- Seals a flat socket plate to the cast boss of a motor's encoder cap, to IP65.
- Datum: the centre of the plate, 40 x 40 mm with 1.5 mm corners.
- Four M3 screws on a 31 mm square pull the plate down, through the joint.
- The boss has a cross-shaped opening, at most 34 mm wide and 31 mm high, which leaves a land of just under 3 mm at its sides.
- Through the plate's middle come seven solder pins with their leads. Around them the tips of four M3 screws stand slightly out of the plate's back, on a 21 mm square.
- The joint closes to 0.85 mm.
- Outside air at 40 °C, the metal at about 105 °C, oil mist.
- 3,000 a year.

A flat joint with four screws needs only a flat gasket. I cut it from 1 mm fluoro rubber (FKM) sheet on a steel-rule die, which is cheap at this volume. Closed to 0.85 mm, it is squeezed by 15%.

The outline matches the plate, 40 mm square, so it covers the narrow lands at the boss's sides.

The middle is a round hole of 33 mm. The screw tips reach 14.85 + 1.5 = 16.35 mm from the centre, so the hole's 16.5 mm radius just clears them. It also stays inside the boss's side walls, where the land is narrowest.

The four screw holes are 3.2 mm, with 2.9 mm of rubber to the outer edge.

Nitrile stands oil well and costs less, but 105 °C is slightly above its usual 100 °C limit. It would harden with time at full load, and couldn't be trusted to keep IP65. FKM stands oil and about 200 °C, which leaves some 95 °C in hand, and each gasket takes only 16 cm² of the dearer sheet. The gasket should be renewed whenever the joint is opened.

The part in CadQuery (millimetres):

```python
"""Plate gasket."""

import cadquery as cq

SOCKET_PLATE = 40
PLATE_R = 1.5
PLATE_SCREWS = 31
GASKET_T = 1  # FKM sheet: the joint runs at about 105 C, too hot for nitrile
GASKET_HOLE, PLATE_GASKET_BORE = 3.2, 33


gasket = (
    cq.Workplane("XY")
    .box(SOCKET_PLATE, SOCKET_PLATE, GASKET_T, centered=(True, True, False))
    .edges("|Z")
    .fillet(PLATE_R)
    .faces(">Z")
    .workplane(origin=(0, 0, 0))
    .hole(PLATE_GASKET_BORE)
    .faces(">Z")
    .workplane(origin=(0, 0, 0))
    .rect(PLATE_SCREWS, PLATE_SCREWS, forConstruction=True)
    .vertices()
    .hole(GASKET_HOLE)
)

result = gasket
```
